Three smooth 4 mm shafts (3.98 mm actual) carry the joints of a teaching robot's arm. Please design the piece that keeps shafts and links from wandering sideways. It must lock anywhere along a plain shaft, and a pupil must be able to release and move it with a hand tool.

It bears against beams, plates and links with holes of 4.1 to 4.2 mm; those in beams and links are countersunk to 4.8 mm at the mouth. In one place it bears against a small flanged ball bearing. There it may touch only the inner ring, which is 5.6 mm across at its face; the outer ring begins at 5.7 mm.

Beside that bearing there are 10 mm of shaft before the next part, and bolt heads leave a radius of 12 mm round the axis. The side load is a knock of perhaps 20 N. Use is indoors. Eight go into each arm, so 16,000 a year.

A plain ring with one set screw locks anywhere and needs only a hexagon key. I make it 10 mm across and 5 mm long, with a 4.1 mm bore that slips over the 3.98 mm shaft. The M3 thread runs through one wall only. That wall is 2.95 mm thick, so nearly six turns carry the screw.

The bearing decides the end face. A nose 5.4 mm across stands 0.5 mm proud and touches the inner ring alone. The set screw pulls the collar 0.06 mm off centre on the shaft, so the nose reaches 2.76 mm from the axis, and the outer ring begins at 2.85 mm. A nose as wide as the inner ring, 5.6 mm, would reach 2.86 mm and overlap the outer ring by 0.01 mm. At 5.4 mm it still bears outside the 4.8 mm countersinks. A flat face would rub on the outer ring and brake the joint. Elsewhere either end can serve as the thrust face, so a single type fits all eight places. Overall it is 5.5 mm long, inside the 10 mm available.

It is turned from 6061-T6 bar in one holding, nose and bore together, so the nose runs true to the bore. The cross hole is then drilled and tapped in a jig. Edges are chamfered 0.3 mm for pupils' fingers.

The part in FreeCAD (millimetres):

```python
"""Collar."""

import FreeCAD as App
import Part
from FreeCAD import Vector

HOLE = 4.1
COLLAR_D, COLLAR_T, COLLAR_NOSE_D, COLLAR_NOSE, COLLAR_CHAMFER = 10, 5, 5.4, 0.5, 0.3  # the nose clears the bearing's outer ring even when pulled off centre
M3 = 3

part = Part.makeCylinder(COLLAR_D / 2, COLLAR_T, Vector(0, 0, COLLAR_NOSE))
part = part.makeChamfer(COLLAR_CHAMFER, [e for e in part.Edges if isinstance(e.Curve, Part.Circle)])
part = part.fuse(Part.makeCylinder(COLLAR_NOSE_D / 2, COLLAR_NOSE)).removeSplitter()
part = part.cut(Part.makeCylinder(HOLE / 2, COLLAR_NOSE + COLLAR_T + 2, Vector(0, 0, -1)))
part = part.cut(Part.makeCylinder(M3 / 2, COLLAR_D, Vector(0, 0, COLLAR_NOSE + COLLAR_T / 2), Vector(1, 0, 0)))

result = part.removeSplitter()
Part.show(result)
```
